On a robot's elbow shaft, ground to 59.98 mm, the inner rings of two taper roller bearings stand 86 mm apart, face to face. A piece between them must hold that distance while a locknut clamps the whole stack. Its length sets the bearings' preload: it should be 0.05 mm shorter than the gap gauged on each arm, and bearing widths vary by more than that. The clamp has to outdo 25 kN of roller thrust. A fixed ring of 81 mm bore surrounds the space, and grease must pass between. The piece turns with the shaft. 100 robots a year take one each.

No fixed length can give 0.05 mm of preload when the bearings themselves vary more. So the sleeve is turned 0.9 mm too long, and its end is ground to the gap that the fitter gauges, less 0.05. Its nominal length is 86 mm.

A plain tube is enough, since the load is pure compression. I turn it from C45 tube to 67.5 mm outside and 60.2 inside. The bore clears the shaft by 0.22 mm, so the sleeve slides on and settles square between the rings. The wall of 3.65 mm gives 732 mm², and every 25 kN of clamp load adds 34 MPa, so the sleeve stays stiff and elastic.

Between it and the surrounding ring 6.7 mm stay open for grease. The corners have small chamfers, inside and out; the end faces are otherwise whole, because they set the preload.

The model, in CadQuery:

```python
"""Arm sleeve."""

import cadquery as cq

LEAD_IN = 0.5
ARM_BOSS = 78
ELBOW_BEARING = dict(bore=60, outside=95, width=23, cone=23, cup=17.5, roller=7.6, rollers=27, angle=16)  # 32012 X
CONE_SUNK = 12  # back of each inner ring under its housing's face

NEAR_BACK = ARM_BOSS - CONE_SUNK  # from the arm's middle to the back of each of the two inner rings
bearing = ELBOW_BEARING
backs = 2 * NEAR_BACK

length = backs - 2 * bearing["cone"]

result = (
    cq.Workplane("XY")
    .circle((bearing["bore"] + 7.5) / 2)
    .circle((bearing["bore"] + 0.2) / 2)
    .extrude(length)
    .edges("%CIRCLE")
    .chamfer(LEAD_IN)
)
```
